A steel blade slides into a receiver on a server rail and must lock there by itself. Design the catch, which lies on the blade's back. Lengths run toward the blade's tip from a datum line.

- Blade: 1.9 mm thick, with its tip at 42 mm. Holes for 2.5 mm rivets are at (7, ±10). Slots run from 32.4 to 39.2 mm, between 8.5 and 12.9 mm either side of the middle.
- Receiver: a bridge of 1.2 to 1.5 mm sheet crosses the blade's front face; the catch hooks behind it, at 33 mm.
- A push button with a 3 mm stud sits at 21 mm, acts through the blade and can move 1.2 mm. That must free the catch, with 30 N at most.
- The catch must hold a 100 N pull.
- Three per arm, 300,000 a year.

One piece of 0.46 mm hard 301 strip serves as both spring and catch. A root 28 mm wide takes the rivets; from there a neck 8 mm wide runs to the button, and the leaf widens to 19 mm at the teeth. A slit along each side of the neck carries it back into the root, to 7.5 mm from the datum, which makes it 13.5 mm long.

The teeth are the strip's edges, bent down to stand on edge in the slots, so a pull loads them in their own plane. They stand 2.2 mm beyond the blade's face, more than the thickest bridge. Ramps toward the tip push the leaf back on entry. The rear edges lean 30 degrees over the bridge, so a pull draws them deeper.

The teeth lie well beyond the button and move 2.3 times as far, so 1.2 mm is enough: they are free at 0.94 mm. As a beam held at the slits' ends, the neck takes 3 × 193,000 × 0.0649 / 13.5³ = 15.3 N per mm. Freeing the teeth thus needs 14 N. The button's full 1.2 mm takes 18.3 N, which bends the neck to 18.3 × 13.5 / 0.282 = 876 MPa; full-hard 301 yields from about 965 MPa. Hence hard strip, and 1.9 mm bend radii, four thicknesses.

Without the slits the neck would be only 10.2 mm long. Freeing the teeth would already bend it to 1,010 MPa, and the button's full 1.2 mm would take 42 N and 1,520 MPa. The neck would stay bent and the teeth would stand less deep. With them, the full 1.2 mm still lifts the teeth 2.8 mm. The slits are 1 mm wide, since on the server tab a leg of the hinge's spring rests on the root 6 mm from the middle; slits of 2 mm would take away its seat.

It is made in a progressive die.

CAD program (FreeCAD, mm):

```python
"""Latch spring."""

from math import radians, tan
import FreeCAD as App
import Part
from FreeCAD import Vector

END_T = 1.9
RIVET_HOLE = 2.6
BUTTON_X = -21
STUD_D = 3
LATCH_RIVETS = [(-7, -10), (-7, 10)]
LATCH_T, LATCH_W, LATCH_ROOT, LATCH_BEND = 0.46, 8, (-10.8, -3.2, 28), 1.9
SLIT_W, SLIT_END = 1, -7.5  # along the neck, which they lengthen into the root; the hinge spring's leg rests beside one
TOOTH_X, TOOTH_SPAN = (-39, -33), 19  # toe and hook; between the bends
TOOTH_LAND, TOOTH_H, TOOTH_HOOK = 0.7, 2.2, 30  # the back leans over the receiver's sheet of 1.2 to 1.5, so a pull draws the tooth in

(neck, heel, width), (toe, hook), tip = LATCH_ROOT, TOOTH_X, -END_T - TOOTH_H
back = hook - TOOTH_H * tan(radians(TOOTH_HOOK))

# two teeth stand on edge in the blade's slots
flat = TOOTH_SPAN / 2
inner = flat + LATCH_BEND
outer = inner + LATCH_T


def rounded_bar(side, top):
    bar = Part.makeBox(hook - toe, top - tip, 2 * side, Vector(toe, tip, -side))
    edges = [e for e in bar.Edges if e.BoundBox.XLength > 1 and abs(e.CenterOfMass.y - top) < 0.01]
    return bar.makeFillet(side - flat, edges)


teeth = rounded_bar(outer, LATCH_T).cut(rounded_bar(inner, 0))

# they ramp toward the blade's tip and are hooked behind
profile = [(toe, LATCH_T), (toe, -END_T), (hook - TOOTH_LAND, tip), (hook, tip), (back, -END_T), (back, LATCH_T)]
wire = Part.makePolygon([Vector(x, y, -TOOTH_SPAN) for x, y in profile + profile[:1]])
ramp = Part.Face(wire).extrude(Vector(0, 0, 2 * TOOTH_SPAN))
teeth = teeth.common(ramp)

half = [
    (heel, width / 2),
    (neck, width / 2),
    (neck, LATCH_W / 2 + SLIT_W),
    (SLIT_END, LATCH_W / 2 + SLIT_W),
    (SLIT_END, LATCH_W / 2),
    (BUTTON_X, LATCH_W / 2),
    (back + 2, TOOTH_SPAN / 2),
    (toe, TOOTH_SPAN / 2),
]
outline = half + [(x, -z) for x, z in reversed(half)]
wire = Part.makePolygon([Vector(x, 0, z) for x, z in outline + outline[:1]])
blade = Part.Face(wire).extrude(Vector(0, LATCH_T, 0))


def fillet_corners(shape, radius, corners):
    edges = [
        e
        for e in shape.Edges
        if e.BoundBox.YLength > LATCH_T / 2 and any(abs(e.CenterOfMass.x - x) < 0.01 for x in corners)
    ]
    return shape.makeFillet(radius, edges)


blade = fillet_corners(blade, 2, [heel, neck, back + 2])
blade = fillet_corners(blade, 4, [BUTTON_X])
blade = fillet_corners(blade, 0.45 * SLIT_W, [SLIT_END])

holes = [Part.makeCylinder(RIVET_HOLE / 2, LATCH_T, Vector(x, 0, z), Vector(0, 1, 0)) for x, z in LATCH_RIVETS]
holes.append(Part.makeCylinder(STUD_D / 2 + 0.05, LATCH_T, Vector(BUTTON_X, 0, 0), Vector(0, 1, 0)))

result = blade.cut(holes).fuse(teeth).removeSplitter()
Part.show(result)
```
